Each wheel of a small indoor robot car has its own gearbox. This half bolts to the chassis. Origin: wheel shaft's axis, in the mounting face; z points to the wheel.

- A 5.4 mm shaft turns here at 200 rpm and presses sideways with 22 N. Its collar, 7.4 mm across, starts at z = 1.4.
- A fixed 2 mm pin stands at x = -11.17, from z = 1.6. Its lowest gear starts at z = 5.1.
- The motor lies along x at z = 9.4: 20.1 mm across, 15.1 over flats, front at x = -27.5, with a 6.1 mm boss.
- The cover meets it at z = 9.4. It has 1.6 mm holes, 2.2 deep, at (8.3, ±8.3), and 2 mm tapping screws at (-23.9, ±5.2).
- M3 bolts pass at (-20.5, ±8.75), with 32 N sideways on each. The chassis's mount covers the mounting face only from x = -28 to -13.
- The motor's elastic strap has a 3.9 x 5.2 mm eye, whose front edge rests at x = -31.35.
- A deck lies at y = 12 or -12.
- 12,000 a year.

At 12,000 a year a mould pays, and ABS is stiff enough for these loads. The housing splits on the motor's axis, so everything drops in from above and the outer walls need only 1° of draft.

Walls are 1.2 mm, but 1.05 mm round the motor and 0.8 mm outside the bolts. A ring outside the floor lengthens the shaft's bearing to 1.8 mm. Less its lead-in, 22 / (5.4 × 1.5) gives 2.7 MPa. The bore has 0.15 mm of play.

A boss rises to z = 5.05 as the lowest gear's seat, and its 2.04 mm blind hole holds the pin. The motor's bed has 0.1 mm of play, and a round recess centres the boss.

Two 1.5 mm pegs locate the cover, and 1.45 mm pilots take its screws. Extra cored holes near the bolts keep the walls even. A lug stands 0.35 mm ahead of the strap's eye, so the strap stays stretched. The body is 22.5 mm wide and clears the deck by 0.75 mm. A small tab with a hole projects from the nose.

The part in FreeCAD (millimetres):

```python
"""Gearbox base."""

import math
import FreeCAD as App
import Part
from FreeCAD import Vector

DRAFT, PIN_DRAFT = 1, 0.6
LEAD_IN = 0.3  # chamfer on bores
BOX_W, BOX_T, BOX_NOSE, BOX_BACK, BOX_R = 22.5, 18.8, 11.25, -26.5, 5
BOX_WALL = 1.2
BOX_MID = BOX_T / 2
BOX_CORNER = 5.8  # filled corners that take the pegs
SHROUD_END, SHROUD_D, SHROUD_T = -40, 22.3, 17.4
LUG_X, LUG_L, LUG_W, LUG_H, LUG_R = -32.8, 3.6, 4.8, 1.8, 1.5
BOLT_X, BOLT_PITCH, BOLT_HOLE = -20.5, 17.5, 3.1
BOX_SCREW_X, BOX_SCREW_PITCH, BOX_SCREW_L = -23.9, 10.4, 16
PEG_AT, PEG_D, PEG_H = 8.3, 1.5, 1.8
NOSE_TAB_L, NOSE_TAB_W, NOSE_TAB_T = 5.4, 5.2, 2.4
SHAFT_D = 5.4
SHAFT_PLAY = 0.15
SHAFT_RING = 0.6
PIN_D = 2
IDLER_PIN_Z, IDLER_FIT = 1.6, 0.04  # the idlers' pin is shut in between two blind holes
MODULE = 0.5
SMALL_TEETH = 15
LARGE_TEETH = 30
MESH_CLOSING = 0.08  # the pins stand this much closer than the pitch circles, since the load takes up their play
IDLER_X = MESH_CLOSING - MODULE * (SMALL_TEETH + LARGE_TEETH) / 2
SEAT_PLAY = 0.05
CROWN_Z = 5.1
MOTOR_X = -27.5
MOTOR_D = 20.1
MOTOR_FLATS = 15.1
MOTOR_BOSS_D = 6.1
BED_D, BED_FLATS = MOTOR_D + 0.1, MOTOR_FLATS + 0.1  # the motor's bed in the shroud


def in_row(count, pitch):
    return [(k - (count - 1) / 2) * pitch for k in range(count)]


BOX_SCREW_SPOTS = [(BOX_SCREW_X, y) for y in in_row(2, BOX_SCREW_PITCH)]


def polygon(points):
    """A closed outline on the parting."""
    corners = [Vector(x, y, BOX_MID) for x, y in points]
    return Part.makePolygon(corners + corners[:1])


def drafted(outline, depth):
    """A solid from an outline down, which narrows with the draft."""
    end = outline.makeOffset2D(-depth * math.tan(math.radians(DRAFT)), 2).Wires[0]
    return Part.makeLoft([outline, end.translated(Vector(0, 0, -depth))], True, True)


def mouth(diameter, top):
    """The lead-in of a round bore that runs down from the point top."""
    return Part.makeCone(diameter / 2, diameter / 2 + LEAD_IN, LEAD_IN, top - Vector(0, 0, LEAD_IN))


def cored_holes(spots, diameter, floor=0):
    """Holes that core pins form from the parting down; the diameter is that at the floor."""
    height = BOX_MID - floor
    top_radius = diameter / 2 + height * math.tan(math.radians(PIN_DRAFT))
    return [Part.makeCone(diameter / 2, top_radius, height, Vector(x, y, floor)) for x, y in spots]


def shroud_body(diameter, flats, front, back):
    """Half of a motor-shaped prism below the parting, with draft on both ends."""
    body = drafted(polygon([(back, -BOX_W), (front, -BOX_W), (front, BOX_W), (back, BOX_W)]), BOX_MID)
    length = front - back + 2
    section = Part.makeCylinder(diameter / 2, length, Vector(back - 1, 0, BOX_MID), Vector(1, 0, 0))
    section = section.common(Part.makeBox(length, diameter + 1, flats, Vector(back - 1, -(diameter + 1) / 2, BOX_MID - flats / 2)))
    return body.common(section)


def box_outline():
    """The box at the parting, with its nose corners rounded."""
    side = BOX_W / 2
    start = BOX_NOSE - BOX_R
    mid = BOX_R * (1 - math.sqrt(0.5))

    def at(x, y):
        return Vector(x, y, BOX_MID)

    return Part.Wire([
        Part.LineSegment(at(BOX_BACK, -side), at(start, -side)).toShape(),
        Part.Arc(at(start, -side), at(BOX_NOSE - mid, mid - side), at(BOX_NOSE, BOX_R - side)).toShape(),
        Part.LineSegment(at(BOX_NOSE, BOX_R - side), at(BOX_NOSE, side - BOX_R)).toShape(),
        Part.Arc(at(BOX_NOSE, side - BOX_R), at(BOX_NOSE - mid, side - mid), at(start, side)).toShape(),
        Part.LineSegment(at(start, side), at(BOX_BACK, side)).toShape(),
        Part.LineSegment(at(BOX_BACK, side), at(BOX_BACK, -side)).toShape(),
    ])


def gearbox_half():
    """What base and cover share: the floor lies on z = 0 and the parting on z = BOX_MID."""
    nose, side, back = BOX_NOSE - BOX_WALL, BOX_W / 2 - BOX_WALL, MOTOR_X + 2
    room = [(nose, side - BOX_CORNER), (nose - BOX_CORNER, side), (BOLT_X + 2.6, side), (BOLT_X + 2.6, 7), (BOX_SCREW_X + 2, 3.1), (back, 3.1)]
    half = drafted(box_outline(), BOX_MID)
    half = half.fuse(shroud_body(SHROUD_D, SHROUD_T, BOX_BACK + 0.5, SHROUD_END))

    # the strap rides up its round side and hooks on
    lug_back, lug_bottom = LUG_X - LUG_L / 2, BOX_MID - SHROUD_T / 2 - LUG_H
    lug = Part.makeBox(LUG_L, LUG_W, LUG_H, Vector(lug_back, -LUG_W / 2, lug_bottom))
    lug = lug.makeFillet(LUG_R, [e for e in lug.Edges if e.CenterOfMass.distanceToPoint(Vector(lug_back, 0, lug_bottom)) < 0.01])
    half = half.fuse(lug)
    half = half.fuse(Part.makeCylinder(SHAFT_D / 2 + 1.4, SHAFT_RING, Vector(0, 0, -SHAFT_RING))).removeSplitter()

    half = half.cut(drafted(polygon([(x, -y) for x, y in room[::-1]] + room), BOX_MID - BOX_WALL))
    half = half.cut(shroud_body(BED_D, BED_FLATS, MOTOR_X + 0.1, SHROUD_END - 2))
    half = half.cut(Part.makeCylinder(MOTOR_BOSS_D / 2 + 0.03, 4, Vector(MOTOR_X - 1.5, 0, BOX_MID), Vector(1, 0, 0)))  # centres the motor's boss
    half = half.cut(Part.makeCylinder((SHAFT_D + SHAFT_PLAY) / 2, BOX_T, Vector(0, 0, -BOX_MID)))
    half = half.cut(mouth(SHAFT_D + SHAFT_PLAY, Vector(0, 0, BOX_WALL)))
    half = half.cut(cored_holes([(BOLT_X, y) for y in in_row(2, BOLT_PITCH)], BOLT_HOLE))
    half = half.cut(cored_holes([(BOX_BACK + 2.3, y) for y in in_row(2, BOLT_PITCH)], 2.2, 2 * BOX_WALL))  # keep the walls even
    return half.removeSplitter()


boss_top = CROWN_Z - SEAT_PLAY
base = gearbox_half()

tab = Part.makeBox(NOSE_TAB_L + 0.5, NOSE_TAB_W, NOSE_TAB_T, Vector(BOX_NOSE - 0.5, -NOSE_TAB_W / 2, BOX_MID - NOSE_TAB_T))
tab = tab.cut(Part.makeCylinder(1.4, NOSE_TAB_T + 2, Vector(BOX_NOSE + NOSE_TAB_L / 2, 0, BOX_MID - NOSE_TAB_T - 1)))
base = base.fuse(tab)

base = base.fuse(Part.makeCone(2.3, 2.2, boss_top - BOX_WALL, Vector(IDLER_X, 0, BOX_WALL)))
base = base.cut(Part.makeCylinder((PIN_D + IDLER_FIT) / 2, boss_top, Vector(IDLER_X, 0, IDLER_PIN_Z)))
base = base.cut(mouth(PIN_D + IDLER_FIT, Vector(IDLER_X, 0, boss_top)))

for y in (-PEG_AT, PEG_AT):
    base = base.fuse(Part.makeCone(PEG_D / 2, PEG_D / 2 - 0.1, PEG_H, Vector(PEG_AT, y, BOX_MID)))
base = base.cut(cored_holes(BOX_SCREW_SPOTS, 1.45, BOX_T - BOX_SCREW_L - 1))  # pilots for 2 mm tapping screws

result = base.removeSplitter()
Part.show(result)
```
